A probe card's circuit board lies on a 12 mm aluminium plate. This part fills the plate's central opening and stiffens the board there. Datum: card centre, back face z = 0; the board lies at z = 12.

- Opening: 292 x 172 mm. Seats at z = 6 reach y = ±89 throughout, and ±100 for |x| below 22 and from 122 to 146, with M3 threads at (±14, ±92) and (±134, ±92).
- Board: M4 screws at (±50, ±50), (±74, ±74), (0, ±80), (±114, ±80), (±137, ±60); 2.5 mm dowels at (±28.5, 0).
- Probe head: M2 screws end here at (±28.5, ±28.5) and (0, ±28.5). M3 x 10 screws pass forward at (±37.5, ±15) and (±15, ±37.5).
- A 95 mm disc, 6 mm thick, lies flush in the back. Its posts need a 48 mm square passage; M3 screws at (±34.5, ±20), (±20, ±34.5), 3 mm dowels at (0, ±38.5).
- Worst load 360 N, at 15 to 85 °C.
- 200 a year.

Depth is capped at 12 mm, so stiffness must come from the metal: stainless 430 is about three times as stiff as aluminium. A laser-cut blank is stress-relieved, ground to 12 mm and milled.

Four diagonal ribs, 14 mm wide, tie a 92 mm hub to a 10 mm rim and carry the M4 threads at 50 and 74 mm. The hub is cut to 6 mm so that the disc lies flush in a 97 mm recess, and its 51 mm square opening passes the posts. The forward M3 screws have their heads sunk 3.8 mm into the hub, under the disc.

Six ears, 6 mm thick, reach under the aluminium. At 85 °C the plate outgrows the steel by 13 ppm x 163 mm x 65 = 0.14 mm at the outer screws. The ear holes are therefore 4.8 mm for 4 mm shoulder screws, which leaves 0.4 mm all round. Window corners have a 3.5 mm radius for the cutter.

The model, in CadQuery:

```python
"""Bridge frame."""

import cadquery as cq


def four(*points):
    """Each point and its mirror images about both axes."""
    return sorted({(i * x, j * y) for x, y in points for i in (1, -1) for j in (1, -1)})


CLEAR = {1.6: 2, 2: 2.4, 3: 3.4}  # ISO 273 clearance holes
PRESS = 0.02
FLOAT = 0.8  # play round the shoulders of the ear screws: at 85 C the aluminium plate outgrows this frame by 0.14 there
STIFF_T = 12
FRAME_X, FRAME_Y, RIM_W, FLANGE_W, FRAME_R = 132, 75, 10, 3, 3.5  # half sizes inside the rim
JOG, JOG_Y = 15, 20
EAR_T = 6
EAR_Y = 99
EAR_L = 22
MID_EAR_L = 42
RIB_W, HUB_D, HUB_T, HUB_OPENING = 14, 92, 6, 51
RIB_SCREWS, RIM_SCREWS, RIM_THREAD = four((50, 50), (74, 74)), four((0, 80), (114, 80), (137, 60)), 10
EAR_SCREWS = four((134, 92), (14, 92))
RING_CBORE, EAR_CBORE = (6, 3.8), (10, 2.7)
DISC_D, DISC_T, DISC_PLAY = 95, STIFF_T - HUB_T, 1
DISC_SCREWS = four((34.5, 20), (20, 34.5))
PIN_D, DISC_PINS = 3, four((0, 38.5))
RING_SCREWS = four((37.5, 15), (15, 37.5))
HEAD_GRID = 28.5
HEAD_SCREWS = four((HEAD_GRID, HEAD_GRID), (0, HEAD_GRID))
HEAD_PIN_D, HEAD_PINS = 2.5, four((HEAD_GRID, 0))


def frame_plan(grow):
    """The inside of the rim, jogged at both ends, grown outward."""
    half = [(FRAME_X, -FRAME_Y), (FRAME_X, -JOG_Y - JOG), (FRAME_X - JOG, -JOG_Y)]
    half += [(x, -y) for x, y in half[::-1]]
    plan = cq.Workplane("XY").polyline(half + [(-x, -y) for x, y in half]).close()
    return plan.offset2D(grow, "intersection") if grow else plan


def frame_rim():
    return frame_plan(RIM_W).extrude(STIFF_T).edges("|Z").fillet(FRAME_R)


def frame_flange():
    """The lower step with its six ears."""
    flange = frame_plan(RIM_W + FLANGE_W).extrude(EAR_T)
    for x, length in ((0, MID_EAR_L), (FRAME_X + RIM_W + FLANGE_W - EAR_L / 2, EAR_L)):
        ears = (
            cq.Workplane("XY")
            .pushPoints(four((x, FRAME_Y)))
            .rect(length, 2 * (EAR_Y - FRAME_Y))
            .extrude(EAR_T)
        )
        flange = flange.union(ears)
    return flange.edges("|Z").fillet(FRAME_R)


def frame_windows():
    hub_and_ribs = (
        cq.Workplane("XY")
        .circle(HUB_D / 2)
        .extrude(STIFF_T)
        .union(cq.Workplane("XY").rect(4 * FRAME_Y, RIB_W).extrude(STIFF_T))
        .union(cq.Workplane("XY").rect(RIB_W, 4 * FRAME_Y).extrude(STIFF_T))
        .rotate((0, 0, 0), (0, 0, 1), 45)
    )
    windows = frame_plan(0).extrude(STIFF_T).cut(hub_and_ribs)
    return windows.edges("|Z").fillet(FRAME_R)  # room for the cutter


hub_opening = cq.Workplane("XY").rect(HUB_OPENING, HUB_OPENING).extrude(STIFF_T).edges("|Z").fillet(FRAME_R)
disc_seat = cq.Workplane("XY").circle(DISC_D / 2 + DISC_PLAY).extrude(DISC_T)

p = (
    frame_flange()
    .union(frame_rim())
    .cut(frame_windows())
    .cut(hub_opening)
    .cut(disc_seat)  # the backing plate lies flush
)

top = cq.Workplane("XY", origin=(0, 0, STIFF_T))
for d, places in ((4, RIB_SCREWS), (3, DISC_SCREWS), (2, HEAD_SCREWS),
                  (PIN_D - PRESS, DISC_PINS), (HEAD_PIN_D - PRESS, HEAD_PINS)):
    p = p.copyWorkplane(top).pushPoints(places).hole(d)
p = p.copyWorkplane(top).pushPoints(RIM_SCREWS).cboreHole(3.3, 4, RIM_THREAD)  # M4, the core hole running through
for z, places, hole, (d, depth) in ((DISC_T, RING_SCREWS, CLEAR[3], RING_CBORE), (0, EAR_SCREWS, 4 + FLOAT, EAR_CBORE)):
    below = cq.Workplane(cq.Plane(origin=(0, 0, z), xDir=(1, 0, 0), normal=(0, 0, -1)))
    p = p.copyWorkplane(below).pushPoints(places).cboreHole(hole, d, depth)

result = p
```
